This lid closes the battery compartment of an industrial robot and carries the battery board on its underside, so that board and cells come out with it. Datum is the centre of the compartment's opening, 76 x 124 mm, in a milled iron face. M6 threads lie at ±42 mm across and ±74 mm along. A 2 mm rubber gasket goes between.

The board measures 64 x 110 mm and hangs on four bought M3 standoffs, at ±27 and ±50 mm. Their threaded studs are 5 mm long. Across, the face reaches 61 mm to one side of the datum and 56 mm to the other; along, 110 mm is free each way. Expect dust, splashes and the odd boot. We build 200 robots a year.

A flat plate does the whole job: it covers the opening, presses the gasket and holds the board. I cut it by laser from S235, drill the 2.5 mm cores of the M3 threads, which are too small for the laser in 6 mm plate, tap them, tumble the plate to take the edges off and paint it.

At 112 x 170 mm it overlaps the opening by 18 mm at the sides and 23 mm at the ends, enough for the gasket and the M6 screws in their 6.6 mm holes. The corners have an 8 mm radius.

The plate is 6 mm thick, so the 5 mm studs of the standoffs sit wholly in its four M3 threads and don't stand proud on top. The threads go right through, which is easier to tap than a blind hole. The studs therefore go in with thread locker, which also seals them. The board clears the opening by 6 mm at each side and 7 mm at each end.

CAD program (FreeCAD, mm):

```python
"""Battery lid. The origin is the centre of its underside, which the squeezed gasket holds 1.7 mm above the datum; z points up, out of the compartment."""

import FreeCAD as App
import Part
from FreeCAD import Vector

CLEAR = {3: 3.4, 5: 5.5, 6: 6.6, 8: 9, 10: 11, 12: 13.5, 16: 17.5, 20: 22}
LID_T = 6
LID_SIZE = (112, 170)
BOARD_HOLES = (54, 100)


def corners(x, y, z):
    return [Vector(i * x, j * y, z) for i in (-1, 1) for j in (-1, 1)]


def drills(spots, d):
    """Cylinders that pass right through the lid, from 1 mm below it to 1 mm above."""
    return [Part.makeCylinder(d / 2, LID_T + 2, spot - Vector(0, 0, 1)) for spot in spots]


LID_SCREWS = corners(LID_SIZE[0] / 2 - 14, LID_SIZE[1] / 2 - 11, 0)
BOARD_SPOTS = corners(BOARD_HOLES[0] / 2, BOARD_HOLES[1] / 2, 0)

length, width = LID_SIZE
lid = Part.makeBox(length, width, LID_T, Vector(-length / 2, -width / 2, 0))
uprights = [e for e in lid.Edges if e.BoundBox.ZLength > LID_T / 2]
lid = lid.makeFillet(8, uprights)

standoffs = drills(BOARD_SPOTS, 3)  # tapped M3
lid = lid.cut(drills(LID_SCREWS, CLEAR[6]) + standoffs)

result = lid
Part.show(result)
```
